- Runs through the middle of a robot joint. It clamps the gear's thin cup to the output flange, leads wires through, and turns a slip ring at the far end.
- Datum: the plane where cup and flange meet; "back" is toward the motor.
- Cup: floor 2.5 mm thick, 11 mm bore, eight 3.4 mm holes on 21 mm. Inside it there is room 40 mm across and 14 mm deep.
- Output flange: 3.5 mm thick in front of the datum, also bored 11 mm. Eight M3 × 10 screws come in from its front face.
- A lip seal for a 7 mm shaft sits 35.6 to 37.6 mm back, in a rotor bored 9 mm. It runs at about 820 rpm against the shaft.
- The slip ring's tab is 1.4 mm thick and lies 39.0 to 40.3 mm back; its nose is 4.6 mm across. Both must float.
- Four plugs, 4.2 × 1.4 mm, pass through one after another.
- Joint torque goes from cup to flange by pins. 600 a year.

Wires, seal and clamp all share one axis, so this is a single piece turned and drilled from 7075-T6 bar.

- The bore is 5.2 mm. A plug measures 4.4 mm across its corners, so it passes. The tube is 7 mm outside for the seal, which leaves a 0.9 mm wall and 1 mm of air inside the rotor. That is enough, since the tube carries only the drag of seal and slip ring.
- The surface is anodised, because the seal's lip would wear bare aluminium.
- A flange 28 mm across and 4 mm thick backs the cup's floor. Its eight M3 threads use the whole thickness: 10 - 3.5 - 2.5 = 4 mm.
- A 10.99 mm nose centres both cup and output flange. It stops 0.5 mm below the flange's outer face.
- The back end has a slot 2 mm wide and 1.5 mm deep. The slip ring's tab has 0.3 mm of play on each side, so the shaft turns it without pushing it sideways.

CAD program (build123d, mm):

```python
"""Large hollow shaft. z points to the front, away from the motor; the plane where cup and output flange meet is z = 19.6."""

import math
from dataclasses import dataclass
from functools import cache
from build123d import *

@dataclass(frozen=True)
class Size:
    name: str
    d: float  # actuator seat
    shell: float  # link shell at the joint
    band: tuple  # diameter, width
    collar: float  # length of the connecting ring that the band covers
    ring_l: float
    spigot: float  # where the ring is bonded into the shell
    pegs: int  # holes in the spigot for the shell's pegs
    screw: tuple  # radial screws: thread, length
    screws: int  # in each row and bolt circle
    row: float
    pin_l: float
    body_l: float  # gear housing behind the seam
    seal: float  # bore of the seam's O-ring
    root: float  # gear housing under the output bearing
    mouth: float  # output housing's shoulder for that bearing
    bearing: tuple  # thin section, four-point contact: bore, outside, width
    nut_z: float
    neck: int  # the bearing nut's thread
    neck_bore: float
    rim_pcd: float
    gear: int  # strain wave frame size: pitch circle in tenths of an inch
    ratio: int
    spline: tuple  # circular spline: outside, width, bolt circle, screw length
    boss: tuple  # cup's boss: outside, bore, bolt circle, screw thread
    plate_t: float
    motor: tuple  # stator outside, stator bore, rotor outside, rotor bore, end winding, slots, poles
    nose: float  # motor housing's pilot
    flange_pcd: float
    spoke: tuple  # flexure: hub, inside of the rim, spoke width
    rated: float
    peak: float
    speed: float

    @property
    def r(self):
        return self.d / 2

    @property
    def pitch_d(self):
        return self.gear * 2.54

    @property
    def spline_z(self):
        return SPLINE_BACK + self.spline[1]

    @property
    def bearing_z(self):
        return self.nut_z - self.bearing[2]

    @property
    def neck_z(self):
        return self.nut_z + NUT_T + NECK_PROUD

    @property
    def out_z(self):
        return self.neck_z + TRACK_T + TRACK_GAP

    @property
    def cup_r(self):
        return 0.4905 * self.pitch_d

    @property
    def head_r(self):
        return self.neck_bore / 2 + 2.2

    @property
    def first(self):
        return 180 / self.screws


LARGE = Size("Large", d=74.5, shell=82, band=(88, 23), collar=11, ring_l=21, spigot=77.4, pegs=2, screw=(4, 10), screws=8, row=6, pin_l=5, body_l=18,
             seal=64, root=59.6, mouth=60.6, bearing=(50.8, 63.5, 6.35), nut_z=15.5, neck=50, neck_bore=44.8, rim_pcd=69,
             gear=17, ratio=136, spline=(60, 6, 54, 12), boss=(28, 11, 21, 3), plate_t=2,
             motor=(50, 35, 33.8, 26, 4, 18, 20), nose=60, flange_pcd=66.4, spoke=(28.5, 42, 4), rated=12, peak=30, speed=36)
LEAD_IN = 0.3
PILOT_FIT = 0.01
NUT_T = 2.5
NECK_PROUD = 0.3
TRACK_T = 0.8
TRACK_GAP = 0.5
FLEXURE_T = 3.5
SPLINE_BACK = -5
BOSS_T = 2.5
CLAMP_T = 4
SHAFT, SHAFT_BACK = (7, 5.2), -20.5  # hollow output shaft; the slip ring's plugs, 4.2 by 1.4, pass its bore one after another
DRIVER_SLOT = (2, 1.5)
UP = (Align.CENTER, Align.CENTER, Align.MIN)
DOWN = (Align.CENTER, Align.CENTER, Align.MAX)


def chamfered(profile):
    """The corners (radius, z) of a turned profile; a third number is the chamfer at that corner."""
    corners = []
    for k, (r, z, *chamfer_size) in enumerate(profile):
        if not chamfer_size:
            corners.append((r, z))
            continue
        for other in (profile[k - 1], profile[(k + 1) % len(profile)]):
            part = chamfer_size[0] / math.dist((r, z), other[:2])
            corners.append((r + (other[0] - r) * part, z + (other[1] - z) * part))
    return corners


def section_of(profile):
    with BuildSketch(Plane.XZ) as sketch:
        with BuildLine():
            Polyline(*chamfered(profile), close=True)
        make_face()
    return sketch.sketch


def bolt_circle(pcd, count, first=0, z=0):
    return [Rot(0, 0, first + 360 * k / count) * Pos(pcd / 2, 0, z) for k in range(count)]


def hollow_shaft_profile(s):
    face, tube, bore = s.out_z - BOSS_T, SHAFT[0] / 2, SHAFT[1] / 2
    nose = (s.boss[1] - PILOT_FIT) / 2
    return [(bore, SHAFT_BACK), (tube, SHAFT_BACK, LEAD_IN), (tube, face - CLAMP_T), (s.boss[0] / 2, face - CLAMP_T, LEAD_IN), (s.boss[0] / 2, face, LEAD_IN),
            (nose, face), (nose, s.out_z + FLEXURE_T - 0.5, LEAD_IN), (bore, s.out_z + FLEXURE_T - 0.5)]


@cache
def make_hollow_shaft(s):
    """Its flange clamps the cup to the output flange, which is FLEXURE_T thick; its bore takes the slip ring's leads, and the slot in its end turns the slip ring."""
    with BuildPart() as shaft:
        revolve(section_of(hollow_shaft_profile(s)), Axis.Z)
        with Locations(*bolt_circle(s.boss[2], s.screws, 0, s.out_z - BOSS_T)):
            Cylinder(s.boss[3] / 2, CLAMP_T, align=DOWN, mode=Mode.SUBTRACT)
        with Locations((0, 0, SHAFT_BACK)):
            Box(2 * SHAFT[0], *DRIVER_SLOT, align=UP, mode=Mode.SUBTRACT)
    return shaft.part


result = make_hollow_shaft(LARGE)
```
